When a robot's turret swings to its end, this part meets a cast lug of the base and stops it; in a crash at full speed it must give way before the lug, which breaks at about 50 kN, and then be replaced. Taking the turret's underside as datum, it stands in a bored seat of 24 mm, 38 deep, on a 125 mm radius, and an M8 screw from above reaches it through 8 mm of iron and a 4 mm washer. The lug's top lies 27 mm below the datum and the base's deck 64 below. With the turret at 90 degrees the pin stands over a 36 mm notch in the deck, behind a hatch in the base's drum, and is replaced there. A polyurethane sleeve, 28 outside, 16 bore and 26 long, has to sit at the lug's height for slow contacts; peak motor torque is 1225 N m, and 200 parts a year are needed.

Peak torque pushes with 1225 / 0.125 = 9.8 kN. Shared between the sleeve and the shank's end, it acts about 41 mm below the turret: 400 N m at the seat. A 24 mm shank of S355 first yields at π × 24³/32 × 345 = 468 N m, so it holds. One of 22 mm would yield at 361.

In a crash the sleeve is squeezed by 2 mm and the lug meets the end of the shank, 35 mm down. The shank then bends from 24³/6 × 345 / 35 = 23 kN, well under what breaks the lug. So the steel stays soft.

The pin is turned from bar and blackened: a shank 38 mm in the seat and 35 free, then a neck of 16 for the sleeve, 26 long, with a 1.5 mm lead-in. It ends 61 below the turret, 3 clear of the deck. The M8 thread in its tail is 18 deep. Once the screw is undone, a bent pin is turned until its bend points to the hatch, since the sleeve has only 4 mm to each side in the deck's notch; it then drops out of its seat through the notch and is tilted out.

CAD program (CadQuery, mm):

```python
"""Stop pin. The weakest link of the swing's hard stop; origin on the turret's underside, with z pointing down, out of the seat."""

import cadquery as cq

LEAD_IN = 0.5
SLIP = 0.02
DRILL_POINT = 0.3  # height of a 118 degree point, in diameters
PITCH = {3: 0.5, 4: 0.7, 5: 0.8, 6: 1, 8: 1.25, 10: 1.5, 12: 1.75, 16: 2}
TAP_DRILL = {3: 2.5, 4: 3.3, 5: 4.2, 6: 5, 8: 6.8, 10: 8.5, 12: 10.2}

SWING_PIN_SHANK, SWING_PIN_FREE, SWING_PIN_LEAD = (24, 38), 35, 1.5  # its size and what is sunk; what stands free to bend; the lead-in for the sleeve
STOP_NECK = 16
STOP_L = 26
STOP_TAP = (8, 18)


def tapped_hole(d, depth, bottom):
    """The cutter of a tapped hole that goes up from the height bottom, with its drill and drill point."""
    drill, drilled = TAP_DRILL[d], depth + 2.5 * PITCH[d]
    return (
        cq.Workplane("XZ", origin=(0, 0, bottom))
        .polyline([
            (0, -0.01),
            (d / 2, -0.01),
            (d / 2, depth),
            (drill / 2, depth),
            (drill / 2, drilled),
            (0, drilled + DRILL_POINT * drill),
        ])
        .close()
        .revolve(360, (0, 0), (0, 1))
    )


r, sunk, neck, tip = (SWING_PIN_SHANK[0] - SLIP) / 2, SWING_PIN_SHANK[1], STOP_NECK / 2 - SLIP, SWING_PIN_FREE + STOP_L
pin = (
    cq.Workplane("XZ")
    .polyline([
        (0, -sunk),
        (r - LEAD_IN, -sunk),
        (r, LEAD_IN - sunk),
        (r, SWING_PIN_FREE - LEAD_IN),
        (r - LEAD_IN, SWING_PIN_FREE),
        (neck, SWING_PIN_FREE),
        (neck, tip - SWING_PIN_LEAD),
        (neck - SWING_PIN_LEAD, tip),
        (0, tip),
    ])
    .close()
    .revolve(360, (0, 0), (0, 1))
    .cut(tapped_hole(*STOP_TAP, -sunk))
)

result = pin
```
